The open front of a rotary mower's deck is closed by a row of seven hinged steel flaps. They need a common hinge pin across the opening.

- The deck's side walls are 3 mm steel; their inner faces stand 282 mm to each side of the middle. Each has an 8.5 mm hole on the hinge axis.
- The flaps' knuckles have a 13 mm bore. With the washers beside them they take up 559 mm.
- The deck's underside is 11 mm above the axis.
- Load: the flaps weigh about 10 N together; allow ten times that for jolts, spread along the length.
- Flaps are replaced in the field, so the pin must come out with a spanner.
- Wet grass and grit all day.
- One per mower, 400 a year.

To come out with a spanner, the pin can't be welded or riveted. It is a 12 mm bar between the walls, 564 mm long, tapped M8 at both ends for a bolt from outside. Its ends bear on the walls, so the bolts tighten without pulling the walls in, and the flaps keep 5 mm of play in all.

A rod that is round all along would still miss the need to come out with a spanner. It has nothing to hold it by, so once one bolt is out, a tight second one turns the rod with it. So the rod has two flats, 10 mm across and 12 mm long, with their middle 84 mm from one end. The first flap and its two washers end just short of there, and with the other flaps pushed away the play lets in a thin spanner, up to 4 mm thick. The tight bolt turns the rod until the flats stand upright, and the spanner goes on from below. Jolts of 100 N bend the rod with 3.8 N·m at the flats' inner end, which gives 25 MPa.

Twelve millimetres leaves 1 mm of clearance in the knuckles, which lets grit fall through. Under 100 N spread along it the rod bends with 100 × 564 / 8 = 7 N·m, which gives 42 MPa. Plain S235 is enough.

Bright bar is cut to length, chamfered 0.5 mm so that flaps and washers thread on easily, and tapped 18 mm deep. Then the two flats are milled. Zinc plating is thin enough for the clearance.

CAD program (OpenSCAD, mm):

```openscad
// Flap rod. It lies along z, with its middle at the origin.

$fn = 96;

SIDES = [-1, 1];  // the rod's two ends, and its two flats
DECK_T = 3;
LEAD_IN = 0.5;
DECK_R = 285;
FLAP_ROD_D = 12;
FLAP_TAP = 18;
FLAP_DRILL = 23;
// for a thin spanner: across, length, and from one end to their middle
FLATS_W = 10;
FLATS_L = 12;
FLATS_AT = 84;
TAP_D = 8;
TAP_DRILL = 6.8;

END = DECK_R - DECK_T;  // from the middle to each end
eps = 0.01;

// A cylinder about z, centred, with both ends chamfered.
module rod(d, length, lead_in) {
    r = d / 2;
    h = length / 2;
    rotate_extrude()
        polygon([
            [0, -h], [r - lead_in, -h], [r, -h + lead_in],
            [r, h - lead_in], [r - lead_in, h], [0, h]
        ]);
}

// A tapped blind hole that goes down from z = 0, with the drill's point.
module tapped(d, drill, depth, drilled) {
    core = drill / 2;
    rotate_extrude()
        polygon([
            [0, eps], [0, -drilled - 0.6 * core], [core, -drilled],
            [core, -depth], [d / 2, -depth], [d / 2, eps]
        ]);
}

difference() {
    rod(FLAP_ROD_D, 2 * END, LEAD_IN);
    for (s = SIDES) {
        rotate([s > 0 ? 0 : 180, 0, 0])
            translate([0, 0, END])
                tapped(TAP_D, TAP_DRILL, FLAP_TAP, FLAP_DRILL);
        translate([s * (FLATS_W + FLAP_ROD_D) / 2, 0, END - FLATS_AT])
            cube([FLAP_ROD_D, FLAP_ROD_D, FLATS_L], center = true);
    }
}
```
